Two angular contact bearings carry the screw of an electric cylinder. Their outer rings need clamping into an aluminium cap from behind. Distances run backwards from the pair's rear face.

- The outer ring's face spans 20.9 to 26 mm in diameter; nothing may touch the seal or the inner ring.
- The cap has an M30 × 1 thread from 0.6 to 7 mm, with a clear relief ahead of it. The part must not stand out behind the cap's end at 7 mm.
- A locknut 18 mm across and 6 mm long turns with the screw, inside this part, at up to 3,000 rpm.
- Some bearing pairs are 0.5 mm narrower and must still be clamped.
- The rod's push, 525 N, passes through this part.
- It is fitted and tightened from behind.
- 500 are needed a year.

A threaded ring clamps the bearings and can follow a narrow pair 0.5 mm further in. It is turned from free-cutting steel, which cuts a clean 1 mm pitch and will not gall in the aluminium cap as aluminium might, and then blackened.

The bore is 21.5 mm. It clears the locknut by 1.75 mm all round and keeps the ring's face on the bearing's outer ring. The ring is 6.5 mm long and ends 0.5 mm inside the cap. Chamfers of 0.7 mm at both ends start the thread and leave about 5 mm engaged, ample for 525 N.

The cap leaves no length for a hexagon behind the thread. Four 2 mm holes, 3 mm deep, take a pin spanner instead. They lie on a 25.4 mm circle, about midway between the bore and the thread's root.

The part in CadQuery (millimetres):

```python
"""Bearing ring. Z runs forward from its rear end, where the pin holes are, to the face on the bearings at z = 6.5."""

import cadquery as cq

EDGE = 0.3
RING_D, RING_BORE, RING_L = 30, 21.5, 6.5  # M30 x 1
RING_PINS, RING_PIN_D, RING_PIN_L = 25.4, 2, 3
RING_EDGE = 0.7

ring = (
    cq.Workplane("XY")
    .circle(RING_D / 2)
    .circle(RING_BORE / 2)
    .extrude(RING_L)
    .edges(cq.selectors.RadiusNthSelector(-1))
    .chamfer(RING_EDGE)
    .edges(cq.selectors.RadiusNthSelector(0))
    .chamfer(EDGE)
)

pins = (  # for a pin spanner
    cq.Workplane("XY")
    .polarArray(RING_PINS / 2, 0, 360, 4)
    .circle(RING_PIN_D / 2)
    .extrude(RING_PIN_L)
)

result = ring.cut(pins)
```
